- Side wall of an equipment box; it carries the controls. Datum: lower front corner, seen from outside (x to the rear, y up).
- It closes a frame of 20 mm angles whose top is at y 330.8 and whose rear post ends at x 315.8. The door's sheet begins at x 318.8.
- Push buttons, thread 19 mm: x 66 and 104, y 236 and 264.
- Voltmeter, snap-in 52 x 28 mm, at (158, 259). Its catches close behind 2.7 mm.
- Key switch, 28 mm with flats 26 apart facing x, at (219, 258).
- A 1 mm face plate, 204 x 106 mm, is glued on around (138, 234).
- Charging socket, body 28 x 22 mm, at (276, 71), with two M5 screws 49 mm apart in pressed-in nuts of 6.4 mm shank.
- Knocks from crates; damp air. 400 a year.

The voltmeter settles the thickness. Its catches close behind 2.7 mm and the face plate takes 1, so a 1.2 mm wall leaves 0.5 for paint and adhesive.

The wall is a flat S235 sheet, 318 x 330.8 mm, which stops 0.8 mm short of the door. A turret press punches every opening and embosses the sheet.

Openings for the controls are 0.4 mm larger than their bodies, which leaves room for paint. The key switch keeps its two flats, so it cannot turn with the key. The socket's two holes are 6.4 mm for the nuts.

Raised bars, 1 mm high, stiffen the sheet against knocks. They stand outward, so the back still lies on the frame. I leave them out under the face plate and around the socket, where glue and flange need a flat surface.

The part in FreeCAD (millimetres):

```python
"""Panel wall."""

import FreeCAD as App
import Part
from FreeCAD import Vector

LENGTH = 2300
DECK_Z = 300
TREAD_L, TREAD_W, TREAD_H = 23, 2.5, 1  # flat top of a tread bar; the bars are embossed, not rolled, and keep clear of edges and fittings
TREAD_PITCH, TREAD_ANGLE, TREAD_EDGE = (25, 21), 40, 14  # columns and rows; the bars of every other column lean the other way
BOX_L = 320
BOX_H = 332
WALL_T = 1.2
BOX_X = LENGTH - BOX_L
WALL_H = BOX_H - WALL_T
SIDE_L = BOX_L - 2
PANEL_AT = (2118, 534)
PANEL_L = 204
PANEL_H = 106
BUTTON_AT = [(x, z) for z in (564, 536) for x in (2046, 2084)]  # forward, reverse, speed, stop
BUTTON_D = 19
METER_AT = (2138, 559)
METER_CUT = (52, 28)
KEY_AT = (2199, 558)
KEY_BARREL = 28
KEY_FLAT = 26
SOCKET_AT = (2256, 371)
SOCKET_CUT = (28, 22)
SOCKET_SCREWS = 49
HOLE_PLAY = 0.4  # of punched cut-outs; paint takes 0.1 of it
SOCKET_NUT_D = 6.4

Z = Vector(0, 0, 1)


def tread(x0, x1, y0, y1, smooth=()):
    """Tread bars (x, y, angle), centred on a field; smooth lists the (x, y, length, width) that stay flat."""
    columns, rows = [int((size - 2 * TREAD_EDGE) // pitch) + 1 for size, pitch in zip((x1 - x0, y1 - y0), TREAD_PITCH)]
    bars = [((x0 + x1 + (2 * i + 1 - columns) * TREAD_PITCH[0]) / 2, (y0 + y1 + (2 * j + 1 - rows) * TREAD_PITCH[1]) / 2, TREAD_ANGLE if i % 2 else -TREAD_ANGLE)
            for i in range(columns) for j in range(rows) if (i + j) % 2 == 0]
    reach = TREAD_L / 2 + 1
    return [b for b in bars if all(abs(b[0] - x) > length / 2 + reach or abs(b[1] - y) > width / 2 + reach for x, y, length, width in smooth)]


def tread_bar():
    """One tread bar along x, its foot on z = 0, with flanks and ends at 45 degrees."""
    top = TREAD_W / 2
    foot = top + TREAD_H
    half = TREAD_L / 2 - top  # to the centre of a round end
    profile = Part.makePolygon([Vector(-half, -foot, 0), Vector(-half, foot, 0), Vector(-half, top, TREAD_H),
                                Vector(-half, -top, TREAD_H), Vector(-half, -foot, 0)])
    middle = Part.Face(profile).extrude(Vector(2 * half, 0, 0))
    end = Part.makeCone(foot, top, TREAD_H, Vector(0, 0, 0), Z, 180)
    ends = [end.rotated(Vector(0, 0, 0), Z, -90 * side).translated(Vector(side * half, 0, 0)) for side in (1, -1)]
    return middle.fuse(ends).removeSplitter()


def embossed(plate, bars, thickness):
    """The plate with its tread bars raised: the same bar stands on the upper face and is sunk in the lower one."""
    seams = [x + TREAD_PITCH[0] / 2 for x in sorted({b[0] for b in bars})[:-1][5::6]]  # fields of six columns
    lines = [Part.makeLine(Vector(x, 0, z), Vector(x, WALL_H, z)) for x in seams for z in (0, thickness)]
    plate = plate.generalFuse(lines)[0].Solids[0]
    bar = tread_bar()
    sunk = [bar.rotated(Vector(0, 0, 0), Z, angle).translated(Vector(x, y, 0)) for x, y, angle in bars]
    raised = [b.translated(Vector(0, 0, thickness)) for b in sunk]
    return plate.cut(sunk).fuse(raised)


def on_wall(at):
    """A place on the near side, in the panel wall's own coordinates."""
    return at[0] - BOX_X, at[1] - DECK_Z


def round_hole(x, y, diameter):
    """A round cut-out, centred on x, y."""
    return Part.makeCylinder(diameter / 2, WALL_T, Vector(x, y, 0))


def square_hole(x, y, length, width):
    """A rectangular cut-out, centred on x, y."""
    return Part.makeBox(length, width, WALL_T, Vector(x - length / 2, y - width / 2, 0))


def control_holes():
    """The cut-outs of the panel, which the wall and the panel face share."""
    holes = [round_hole(*on_wall(at), BUTTON_D + HOLE_PLAY) for at in BUTTON_AT]
    holes.append(square_hole(*on_wall(METER_AT), METER_CUT[0] + HOLE_PLAY, METER_CUT[1] + HOLE_PLAY))
    holes.append(flatted(*on_wall(KEY_AT), KEY_BARREL + HOLE_PLAY, KEY_FLAT + HOLE_PLAY))
    return holes


def flatted(x, y, diameter, flats):
    """A round with two flats that face x."""
    return round_hole(x, y, diameter).common(square_hole(x, y, flats, diameter + 2))


PANEL_WALL_TREAD = tread(0, SIDE_L, 0, WALL_H, [(*on_wall(PANEL_AT), PANEL_L, PANEL_H), (*on_wall(SOCKET_AT), SOCKET_SCREWS + 14, SOCKET_CUT[1] + 10)])

socket_x, socket_y = on_wall(SOCKET_AT)
holes = control_holes()
holes.append(square_hole(socket_x, socket_y, SOCKET_CUT[0] + HOLE_PLAY, SOCKET_CUT[1] + HOLE_PLAY))
holes += [round_hole(socket_x + side * SOCKET_SCREWS / 2, socket_y, SOCKET_NUT_D) for side in (-1, 1)]
wall = Part.makeBox(SIDE_L, WALL_H, WALL_T).cut(holes)

result = embossed(wall, PANEL_WALL_TREAD, WALL_T)
Part.show(result)
```
